- Motor shaft of a robot joint: 3,030 rpm, 4.5 Nm at the peak, either way.
- A cable tube, Ø20 and stepped down to Ø17 for its bearing, passes through it and turns far more slowly.
- Positions along the axis, from the outer face of the first bearing:
  - bearings 30 × 42 × 7 at 0 to 7 and 42 to 49
  - wave generator of the gear, bore 33, at 8 to 17.5, bonded
  - motor rotor, bore 29, at 56 to 76, bonded
  - brake stack, bore 28, at 81.7 to 85.5, spread by a 450 N spring washer and to be held at both ends
  - encoder disc, bore 27, its top at 92.2, bonded
  - a bearing 17 × 23 × 4 inside the shaft, at 88.2 to 92.2, which steadies the tube
- The gear's grease stops at the second bearing.
- 12,000 a year.

Seven things have to run true on one hollow shaft, so the order in which they slide on sets its shape. The largest diameter is a 35 mm collar beside the wave generator. From there the steps fall toward both ends, and every piece goes on from its own end. All but the brake stack stop at a shoulder.

The bore is 22 mm, which leaves 1 mm all round the cable tube. It opens to 23 mm for the tube's bearing. Strength is no issue: the motor's torque runs from the rotor to the wave generator, and in the thinnest section on that way, 28.94 mm outside and 22 mm inside, 4.5 Nm gives about 1.4 MPa. Even at the circlip grooves, 26.6 mm outside, which it doesn't reach, it would give only about 2 MPa.

It is turned from 42CrMo4 and its seats are ground. The 30 mm bearing seats are 0.01 mm over size for a light press fit; those for rotor and disc are 0.06 mm under, for adhesive. The wave generator's is bonded too, but only 0.02 mm under, so that it centres. Two grooves take 28 mm circlips, which hold the brake stack against its spring.

CAD program (FreeCAD, mm):

```python
"""Large rotor shaft. The outer face of the first bearing, from which the brief measures, is at z = -66; z runs the same way."""

import math
import FreeCAD as App
import Part
from FreeCAD import Vector

EDGE = 0.3
BOND = 0.03  # off the radius of a bonded seat
CLOSE_BOND = 0.01  # the same, where the seat must centre: the wave generator's
SHAFT_GRIP = 0.005  # on the radius of a shaft in its bearing, k5
BOARD_RISE = 15
STAR_RISE = 3.2
STAR_T = 1.5
SHIM_T, WAVE_T, PRESSURE_T = 0.5, 0.8, 1
READER = (4, 5, 1.2)
READ_GAP = 0.6
TUBE_BEARING_W = 4


class Joint:
    """One size of joint. z runs from the output to the lid, the side branch along +x, and the two axes cross at the origin."""

    def __init__(self, spline, spline_w, outer_ring, outer_ring_w, flex_rim,
                 shaft_r, bearing_w, shaft_bore_r, cam_r, tube_bearing_r,
                 stack, deck, clip_t, groove_r, groove_w):
        self.spline = spline
        self.shaft_r = shaft_r
        self.bearing_w = bearing_w
        self.shaft_bore_r = shaft_bore_r
        self.cam_r = cam_r
        self.tube_bearing_r = tube_bearing_r
        self.stack = stack
        self.clip_t = clip_t
        self.groove_r = groove_r
        self.groove_w = groove_w
        # From the output flange inward
        self.race = spline + spline_w
        self.flex = outer_ring + outer_ring_w
        self.plate = self.flex + flex_rim
        # From the deck to the lid
        self.star = deck + STAR_RISE
        self.low_clip = self.star - SHIM_T - clip_t
        self.high_clip = self.star + STAR_T + WAVE_T + PRESSURE_T
        self.board = deck + BOARD_RISE
        self.disc = self.board - READER[2] - READ_GAP
        self.tube_bearing = self.disc - TUBE_BEARING_W


LARGE = Joint(
    # Size 25 hat-type strain wave reducer
    spline=-59, spline_w=10, outer_ring=-46, outer_ring_w=19, flex_rim=3,
    # 61806 and 61703 bearings, 85 mm frameless motor, DIN 471 circlips 28 x 1.5
    shaft_r=15, bearing_w=7, shaft_bore_r=11, cam_r=16.5, tube_bearing_r=11.5,
    stack=18,
    deck=13, clip_t=1.5, groove_r=13.3, groove_w=1.6)


def corners(outline):
    """The points of an outline; a third number at a point is its chamfer."""
    points = []
    for before, here, after in zip(outline[-1:] + outline[:-1], outline, outline[1:] + outline[:1]):
        if len(here) == 2:
            points.append(here)
            continue
        for other in (before, after):
            share = here[2] / math.dist(here[:2], other[:2])
            points.append((here[0] + (other[0] - here[0]) * share, here[1] + (other[1] - here[1]) * share))
    return points


def section(outline):
    """The face of a turned outline of (radius, z)."""
    points = [Vector(r, 0, z) for r, z in corners(outline)]
    return Part.Face(Part.makePolygon(points + points[:1]))


def shaft_seats(j):
    """From the output to the lid: radius, and where it ends. Bearing, wave generator, collar, web, bearing, rotor, brake, encoder disc."""
    return [(j.shaft_r + SHAFT_GRIP, j.spline), (j.cam_r - CLOSE_BOND, j.race + 0.5), (j.cam_r + 1, j.race + 4), (j.cam_r, j.plate), (j.shaft_r + SHAFT_GRIP, -j.stack / 2 - 1),
            (j.shaft_r - 0.5 - BOND, j.stack / 2 + 2), (j.shaft_r - 1 - BOND, disc_foot(j)), (j.shaft_r - 1.5 - BOND, j.disc)]


def disc_foot(j):
    return j.high_clip + j.clip_t + 1.5


def clip_grooves(j):
    """Each circlip bears on the flank away from the brake."""
    return j.low_clip, j.high_clip + j.clip_t - j.groove_w


def rotor_shaft_outline(j):
    seats = shaft_seats(j)
    starts = [j.spline - j.bearing_w] + [z for _, z in seats]
    outline = [(j.shaft_bore_r, starts[0], EDGE)]
    for k, (r, end) in enumerate(seats):
        outline.append((r, starts[k], 0.2) if k < 3 else (r, starts[k]))
        if k == 6:
            for low in clip_grooves(j):
                outline += [(r, low), (j.groove_r, low), (j.groove_r, low + j.groove_w), (r, low + j.groove_w)]
        outline.append((r, end, 0.2) if k >= 2 else (r, end))
    seat = j.tube_bearing_r - SHAFT_GRIP
    return outline + [(seat, j.disc, EDGE), (seat, j.tube_bearing), (j.shaft_bore_r, j.tube_bearing)]


def make_rotor_shaft(j):
    return section(rotor_shaft_outline(j)).revolve(Vector(0, 0, 0), Vector(0, 0, 1), 360)


result = make_rotor_shaft(LARGE)
Part.show(result)
```
